This part turns one arm of a pneumatic clamp through 90°. A link pushes it with 6.4 kN, and it passes 180 N m to the two legs of the arm, half at each end. 800 a year are needed.

Datum: pivot axis and the clamp's middle plane.
- Needle bearings with lip seals, for a 25 mm shaft, lie 9.6 to 23.6 mm either side of the plane. The part goes in through them endwise.
- Thrust discs: inner faces 8.5 mm either side.
- Arm legs: 24 to 34.5 mm either side, with notches for a 19 mm square parallel to the crank. The part also places the arm along the axis.
- Link: 9 mm thick, 20 mm wide, on an 11.99 mm pin 28 mm from the axis. The pin must not turn in this part.
- Stops: 10.6 mm from the crank's centreline.
- Room: 41 mm from the axis on the crank side, 18.5 mm elsewhere.

Crank, journals and squares carry the same moment, so they are one piece, milled from 16MnCr5 bar, case hardened to 60 HRC and ground. The needles run directly on the 25 mm journals.

The squares' corners are turned to 24 mm, so they pass through needles and seals without touching. Each square carries 90 N m at about 63 MPa in torsion. Shoulders 47.9 mm apart place the arm, whose legs are 48 mm apart inside.

The crank is 16.8 mm thick, 0.1 mm clear of each thrust disc. A 9.25 mm slot takes the link and leaves two cheeks of 3.8 mm. The pin is pressed into 11.96 mm eyes, where the link force gives 74 MPa. The crank is 21 mm wide, and its flank is ground because it stands only 0.1 mm from the stops.

The part in FreeCAD (millimetres):

```python
"""Crank shaft."""

import math
import FreeCAD as App
import Part
from FreeCAD import Vector

DOWEL_LEAD = 0.3  # lead-in of the pin's eye
CRANK_R = 28
SQUARE, SQUARE_CORNERS, JOURNAL_D, CENTRE_D = 19, 24, 25, 3.5
PAD_Z = 24  # the milled inner faces of an arm
SQUARE_Z = PAD_Z - 0.05  # the shoulders that place the arm along its shaft
CRANK_T, HUB_R, CRANK_W, CRANK_CORNER, CRANK_FILLET = 16.8, 15, 21, 6, 7
CRANK_SLOT_X, LINK_SLOT = 11, 9.25
CRANK_EYE_D = 11.96
FORK_OUT = 69
MID = FORK_OUT / 2  # from the middle plane to the ends of the squares


def upright_edges(shape, x0, x1):
    """The edges along Z between two limits in X."""
    return [e for e in shape.Edges
            if e.BoundBox.ZLength > CRANK_T / 2 and x0 < e.CenterOfMass.x < x1]


def crank_web():
    end = CRANK_R + CRANK_W / 2
    hub = Part.makeCylinder(HUB_R, CRANK_T, Vector(0, 0, -CRANK_T / 2))
    arm = Part.makeBox(end, CRANK_W, CRANK_T, Vector(0, -CRANK_W / 2, -CRANK_T / 2))
    arm = arm.makeFillet(CRANK_CORNER, upright_edges(arm, end - 1, end + 1))
    web = hub.fuse(arm).removeSplitter()
    return web.makeFillet(CRANK_FILLET, upright_edges(web, 1, HUB_R))


journal = Part.makeCylinder(JOURNAL_D / 2, 2 * SQUARE_Z, Vector(0, 0, -SQUARE_Z))
rims = [e for e in journal.Edges if isinstance(e.Curve, Part.Circle)]
journal = journal.makeChamfer((JOURNAL_D - SQUARE_CORNERS) / 2, rims)  # lead-ins for needles and seals

squares = Part.makeBox(SQUARE, SQUARE, FORK_OUT, Vector(-SQUARE / 2, -SQUARE / 2, -MID))
squares = squares.common(Part.makeCylinder(SQUARE_CORNERS / 2, FORK_OUT, Vector(0, 0, -MID)))

crank = crank_web().fuse(journal).fuse(squares).removeSplitter()

for level in (1, -1):
    centre = Part.makeCone(CENTRE_D / 2, 0, CENTRE_D / 2 / math.tan(math.radians(30)),
                           Vector(0, 0, level * MID), Vector(0, 0, -level))
    crank = crank.cut(centre)

slot = Part.makeBox(2 * CRANK_R - CRANK_SLOT_X, 2 * HUB_R, LINK_SLOT,
                    Vector(CRANK_SLOT_X, -HUB_R, -LINK_SLOT / 2))
crank = crank.cut(slot)

eye = Part.makeCylinder(CRANK_EYE_D / 2, CRANK_T + 2, Vector(CRANK_R, 0, -CRANK_T / 2 - 1))
mouth = Part.makeCone(CRANK_EYE_D / 2 + DOWEL_LEAD, CRANK_EYE_D / 2, DOWEL_LEAD,
                      Vector(CRANK_R, 0, CRANK_T / 2), Vector(0, 0, -1))
crank = crank.cut(eye).cut(mouth)

result = crank.removeSplitter()
Part.show(result)
```
